Four posts carry the lid of an equipment box on a rover's deck. The box is one folded sheet whose walls hang from the lid.

- Lid: 1 mm thick, its top 66 mm above the deck, with a 4.5 mm hole over each post.
- Deck: 5.6 mm thick, with a 4.5 mm hole under each post. Screws come from below. It is foam between two 0.3 mm aluminium skins; at each post an aluminium insert, 12 mm across with a 5.5 mm bore, takes the clamping in place of the foam.
- The walls end 0.5 mm above the deck and must not carry the lid.
- Post axes lie 11 mm inside the nearest walls.
- Load: 7 N of instruments, and a hand that strikes the stop button on the lid, taken as 100 N on one post.
- The lid comes off for service.
- Four a year.

The height follows from the neighbours: 66 mm less the 1 mm lid makes 65 mm. What remains is the section and the ends.

Strength hardly matters. An 8 mm bar of 6061-T6, hollowed by an M4 thread, still has 38 mm², so 100 N gives under 3 MPa. I choose 8 mm because it leaves 2 mm of metal round the thread, and a ring wide enough to bear on the lid and, through the deck's skin, on the insert: inside the chamfer it is 7.4 mm across, which leaves 0.95 mm all round the 5.5 mm bore.

Both ends are tapped M4, 12 mm deep. A 16 mm screw from below enters 10.4 mm after the deck, and a 10 mm screw from above enters 9 mm after the lid. Neither reaches the bottom. With separate threads, the lid comes off while the pillars stay on the deck. The rims have a 0.3 mm chamfer, so no burr holds a pillar off its seat.

The part in CadQuery (millimetres):

```python
"""Pillar."""

import cadquery as cq

PITCH = {2: 0.4, 2.5: 0.45, 3: 0.5, 4: 0.7, 5: 0.8, 6: 1}  # ISO metric coarse
TAP_DEPTH = {3: 8, 4: 12, 6: 18.5}  # blind holes
BOX = (205, 170, 66)
BOX_T = 1
PILLAR_D = 8


def tapped(size):
    """A blind tapped hole down from z = 0, drilled three pitches deeper than its thread."""
    depth = TAP_DEPTH[size]
    core, drilled = round(size - PITCH[size], 2), depth + 3 * PITCH[size]
    return (
        cq.Workplane("XZ")
        .polyline([
            (0, 0),
            (size / 2, 0),
            (size / 2, -depth),
            (core / 2, -depth),
            (core / 2, -drilled),
            (0, -drilled - 0.3 * core),
        ])
        .close()
        .revolve(360, (0, 0), (0, 1))
    )


length = BOX[2] - BOX_T
pillar = (
    cq.Workplane("XY")
    .circle(PILLAR_D / 2)
    .extrude(length)
    .faces("<Z or >Z")
    .edges()
    .chamfer(0.3)
    .cut(tapped(4).translate((0, 0, length)))
    .cut(tapped(4).rotate((0, 0, 0), (1, 0, 0), 180))
)

result = pillar
```
